The cutting deck of a robotic mower hangs on two links, one above the other, and this part anchors their front ends to the chassis. Take the chassis roof as z 0 and the pins' line as x 0: two 5.96 mm pins lie across the mower at z -15 and -38, each with 86.8 mm between its head and its clip, and the links' ends are 76 mm wide and 14 mm across. The roof has bosses for 3.9 mm screws at x -4 and 14, y ±52, and the raised deck passes at z -48. If the deck catches on a root, the lower pin is pushed along x with 370 N and the upper one with 220 N the other way; wet clippings get everywhere, the links must turn with little play, and the yearly need is 30,000.

Both pins have to stay parallel and close-fitting, or the deck sways. I put both pairs of holes in one moulding of PA6-GF30: a 3 mm plate under the roof with a cheek on each side of the links.

Moulded holes alone would be too loose and slightly out of line. They are cored to 5.6 mm by two slides, then reamed to 6 mm through both cheeks in one jig. That leaves 0.04 mm of play on the pins.

The cheeks are 4.2 mm thick at the plate and thin a little with their draft. They stand about 1 mm clear of the links, and their outer faces are 86 mm apart, so pin head and clip just span them. Each takes half of the lower pin's 370 N. At the upper hole that gives 185 N × 23 mm / 237 mm³ = 18 MPa. They end 46 mm below the roof, 2 mm above the raised deck.

At the plate the cheeks carry nearly as much, (185 N × 35 mm − 110 N × 12 mm) / 299 mm³ = 17 MPa, and glass-filled nylon cracks from sharp corners first. So the corner all round each cheek has a radius of 1.5 mm, half the plate's thickness. A root pushes the lower pin to the rear, which pulls hardest at the front corner of each cheek. There the plate reaches 1.6 mm past the cheek, which just holds the radius; a plate 1 mm shorter would leave it only 0.6 mm.

The model, in CadQuery:

```python
"""Link bracket. Here the chassis roof lies at z 168 and the pins' line at x 86."""

import math
import cadquery as cq

CLEAR4 = 4.4
ROOF_Z = 168
LINK_X = 86
LINK_Z = 130
LINK_RISE = 23
PIN_D = 6
CHEEK_IN, CHEEK_OUT = 38.8, 43
BRACKET_SCREWS = [(x, s * 52) for x in (82, 100) for s in (-1, 1)]
SIDES = (-1, 1)


def tan(degrees):
    return math.tan(math.radians(degrees))


def plate(long, wide, thick, r, draft=1.0):
    """A plate with rounded corners, full size at the roof and narrowing downwards by its draft."""
    inset = thick * tan(draft)
    low = cq.Sketch().rect(long - 2 * inset, wide - 2 * inset).vertices().fillet(r - inset)
    high = cq.Sketch().rect(long, wide).vertices().fillet(r)
    return (
        cq.Workplane("XY", origin=(LINK_X + 4.5, 0, ROOF_Z - thick))
        .placeSketch(low, high.moved(cq.Location(cq.Vector(0, 0, thick))))
        .loft(ruled=True)
    )


def cheek(side, root, tip, long):
    """One of the two cheeks that take a link between them."""
    middle, thick = (CHEEK_IN + CHEEK_OUT) / 2, CHEEK_OUT - CHEEK_IN
    high = root - tip
    inset = high * tan(0.6)
    side_view = (
        cq.Workplane("XZ", origin=(LINK_X, 0, 0))
        .polyline([(-long / 2, root), (-8, tip), (8, tip), (long / 2, root)])
        .close()
        .extrude(100, both=True)
    )
    return (
        cq.Workplane("XY", origin=(LINK_X, side * middle, root))
        .rect(long, thick)
        .workplane(offset=-high)
        .rect(long - 2 * inset, thick - 2 * inset)
        .loft(ruled=True)
        .intersect(side_view)
    )


bracket = plate(33, 118, 3, 5)
for s in SIDES:
    bracket = bracket.union(cheek(s, ROOF_Z - 1, LINK_Z - 8, 21))

# the corner all round each cheek has a radius of half the plate's thickness
bracket = (
    bracket.edges()
    .filter(
        lambda e: abs(e.Center().z - (ROOF_Z - 3)) < 0.01
        and CHEEK_IN - 1 < abs(e.Center().y) < CHEEK_OUT + 1
    )
    .fillet(1.5)
)

bracket = (
    bracket.faces(">Z")
    .workplane(origin=(0, 0, ROOF_Z))
    .pushPoints(BRACKET_SCREWS)
    .hole(CLEAR4)
)

pin_holes = (
    cq.Workplane("XZ", origin=(LINK_X, 0, LINK_Z))
    .pushPoints([(0, 0), (0, LINK_RISE)])
    .circle(PIN_D / 2)
    .extrude(CHEEK_OUT + 2, both=True)
)

result = bracket.cut(pin_holes)
```
